The top of our desk converter rides on two of these rollers, 40,000 a year. They run dry and should be quiet.

Each turns on a fixed 8 mm steel pin that stands 24 mm out of a lift arm and is painted with it, up to 0.09 mm thick; distances are from the arm's face. The roller runs in a steel channel whose two running faces are 12.5 mm above and below the pin's axis, less up to 0.09 mm of paint each. The channel's back wall is 25.5 mm out, with a 1.5 mm inside corner. The lower running face starts 12 mm out.

Screw heads hang from the upper face between 2 and 12 mm out and come down to 8.8 mm above the axis. The roller has to pass them. It carries up to 250 N, and the load can reverse.

The screw heads give the roller its shape: a broad tread at the outer end and a slim sleeve next to the arm. The sleeve is 11.8 mm across and passes 2.9 mm under the heads. It also keeps the tread in its place along the pin.

The tread is 24.6 mm across and 9.5 mm wide, with 0.4 mm of play between the faces before paint. Its outer edge is rounded 1.5 mm to clear the channel's corner. The whole roller is 24.7 mm long, which leaves 0.4 mm at each end.

Acetal runs dry on steel and moulds well. A solid tread would sink and go out of round, so it is cored from the arm's side, leaving a 2.2 mm rim, a 2.2 mm web and eight 1.6 mm ribs. The bore's draft opens towards the arm, so its tight end, 8.2 mm, lies under the load.

The bore is sized for a bare pin. As drawn, the roller can bind: paint takes the pin to 8.18 mm and leaves 0.02 mm of play, less than a moulded bore varies. A wider bore would free it, but leave it running on paint, which wears. So I ask the arm's designer to have the pin's whole 24 mm capped while the arm is painted: the roller then runs on bare steel with 0.2 mm of play.

The model, in CadQuery:

```python
"""Upper roller. z runs along the pin, away from the arm; z = 0 lies 15.6 mm from the arm's face."""

import cadquery as cq

DROP = 15  # of the pin's axis under the top
ROLLER_L, ROLLER_BORE, SLEEVE_D, TREAD = 24.7, 8.2, 11.8, 9.5  # the bore needs a bare 8 mm pin, which must be capped while its arm is painted
RIM, RIB, RIBS = 2.2, 1.6, 8  # of the upper rollers
DRAFT = 0.01  # of the bore and sleeve
TRACK_PLAY = 0.4
PLATE_T, BEND_R = 2.5, 1.5


def roller(r):
    """The tread stands on z = 0; the sleeve under it keeps the arm off the track."""
    sleeve, bore = ROLLER_L - TREAD, ROLLER_BORE / 2
    return (
        cq.Workplane("XZ")
        .moveTo(bore + ROLLER_L * DRAFT, -sleeve)
        .lineTo(SLEEVE_D / 2 - sleeve * DRAFT, -sleeve)
        .lineTo(SLEEVE_D / 2, 0)
        .lineTo(r, 0)
        .lineTo(r, TREAD - BEND_R)
        .tangentArcPoint((r - BEND_R, TREAD), relative=False)
        .lineTo(bore, TREAD)
        .close()
        .revolve(360, (0, 0, 0), (0, 1, 0))
    )


r = DROP - TRACK_PLAY / 2 - PLATE_T
pockets = (  # between the ribs that carry the rim
    cq.Sketch()
    .circle(r - RIM)
    .circle(SLEEVE_D / 2, mode="s")
    .parray(r / 2, 0, 360, RIBS)
    .rect(r, RIB, mode="s")
    .reset()
    .vertices()
    .fillet(0.8)
    .reset()
)

result = (
    roller(r)
    .cut(cq.Workplane("XY").placeSketch(pockets).extrude(TREAD - RIM, taper=1))
    .faces("|Z")
    .faces(">Z[-2]")
    .edges()
    .fillet(0.5)
)
```
